The last piece of a robot arm: it joins the wrist's output to whatever tool is fitted, here a camera head. 50 a year.

Take the wrist's output face as datum. A spigot 78.9 mm across stands 9 mm out of it. It has six radial M3 threads 4.5 mm from the datum, the first 30° from the zero direction, and a 4 mm clocking pin at 180° that stands 3.5 mm proud at the same height. A rubber band 9 mm wide covers the screws; it seats on 87 mm and finishes at 90 mm.

The tool face lies 33.7 mm from the datum and follows ISO 9409-1-50-4-M6: four M6 on a 50 mm circle at 45°, a 31.5 mm recess for a 4 mm high pilot, and a 6 mm pin at 0° on the same circle. The M6 screws reach 10 mm in. Peak torque is 56 N·m. It is wiped with disinfectant.

Two round interfaces on one axis call for turning. 6061-T6 keeps the arm's far end light, and anodising stands up to wiping.

It is a cup. Its 79 mm bore slides over the spigot and runs 20.7 mm deep, which leaves a 13 mm floor at the tool face. The M6 screws get their full 10 mm of thread in that floor. The recess is 6 mm deep, so the 4 mm pilot never bottoms, and a 20 mm hole lightens the middle.

The open end is turned to 87 mm for the rubber band, against a 90 mm rim that finishes flush with it. Six countersinks sink the M3 heads under the band.

A slot 4.04 mm wide, open at the end, takes the clocking pin. It only sets the angle. If that pin alone carried 56 N·m, it would press with 1,360 N on the slot's flat side. A round pin meets a flat along a line, here 3.5 mm long and about 0.26 mm wide, so the pressure would peak near 1,900 MPa and dent the alloy, which yields at 276 MPa. The six screws carry the torque: 56 N·m at 39.5 mm is 1,420 N, or 236 N each, which is 47 MPa of shear on an M3's 5.03 mm².

CAD program (CadQuery, mm):

```python
"""Tool flange."""

import cadquery as cq

CLEAR = {3: 3.4, 4: 4.5, 5: 5.5, 6: 6.6, 8: 9, 10: 11}
SUNK_HEAD = 2.24  # diameters across a countersunk head
LEAD_IN = 0.4  # chamfer at seats and spigots
PLAY = 0.02
FLANGE_REACH = 92.2

# A coupling: a spigot in a neck, clocked by a pin in a slot and held by radial screws under a flat ring.
NECK_R = 44
NECK_BORE = 39.5  # radius
NECK_DEPTH = 9
NECK_SCREW = 3
NECK_COUNT = 6
RING_SEAT = 0.5
SCREW_SINK = 0.3
KEY_PIN = (4, 10)
KEY_ANGLE = 180

WRIST_OUT = 58.5  # coupling face to the neck's axis
DOWEL_FIT = 0.02
TOOL_H = FLANGE_REACH - WRIST_OUT
TOOL_PCD, TOOL_RECESS, TOOL_PIN = 50, 31.5, 6  # ISO 9409-1-50-4-M6


def sunk(d, depth):
    """Cutter for a countersunk clearance hole into -z."""
    head, hole = SUNK_HEAD * d / 2, CLEAR[d] / 2
    return (
        cq.Workplane("XZ")
        .polyline([(0, 1), (head + 1, 1), (hole, hole - head), (hole, -depth), (0, -depth)])
        .close()
        .revolve(360, (0, 0), (0, 1))
    )


def keyway():
    """Cutter for the open slot in a neck that takes the clocking pin."""
    key_depth = (NECK_DEPTH + KEY_PIN[0] + 1) / 2
    return (
        cq.Workplane("XY")
        .box(8, KEY_PIN[0] + 2 * PLAY, NECK_DEPTH, centered=(True, True, False))
        .translate((NECK_BORE + 2.5, 0, -key_depth))
        .rotate((0, 0, 0), (0, 0, 1), KEY_ANGLE)
    )


face = -TOOL_H
spigot_r, rim_r, body_r = NECK_R - RING_SEAT, NECK_R + 1, NECK_R - 0.5

flange = (
    cq.Workplane("XZ")
    .polyline([
        (NECK_BORE, -0.6), (NECK_BORE + 0.6, 0),
        (spigot_r - LEAD_IN, 0), (spigot_r, -LEAD_IN),
        (spigot_r, -NECK_DEPTH),
        (rim_r - 1, -NECK_DEPTH), (rim_r, -NECK_DEPTH - 1),
        (rim_r, -19 + 0.6), (rim_r - 0.6, -19),
        (body_r, -19),
        (body_r, face + 1.5), (body_r - 1.5, face),
        (TOOL_RECESS / 2 + LEAD_IN, face), (TOOL_RECESS / 2, face + LEAD_IN),
        (TOOL_RECESS / 2, face + 6),
        (10, face + 6),
        (10, face + 13),
        (NECK_BORE, face + 13),
    ])
    .close()
    .revolve(360, (0, 0), (0, 1))
    .copyWorkplane(cq.Workplane("XY"))
    .polarArray(TOOL_PCD / 2, 45, 360, 4)
    .hole(6)
    .pushPoints([(TOOL_PCD / 2, 0)])
    .hole(TOOL_PIN - DOWEL_FIT)
)

screw = (
    sunk(NECK_SCREW, 7)
    .rotate((0, 0, 0), (0, 1, 0), 90)
    .translate((NECK_R - RING_SEAT - SCREW_SINK, 0, -NECK_DEPTH / 2))
)
for k in range(NECK_COUNT):
    flange = flange.cut(screw.rotate((0, 0, 0), (0, 0, 1), (k + 0.5) * 360 / NECK_COUNT))

result = flange.cut(keyway())
```
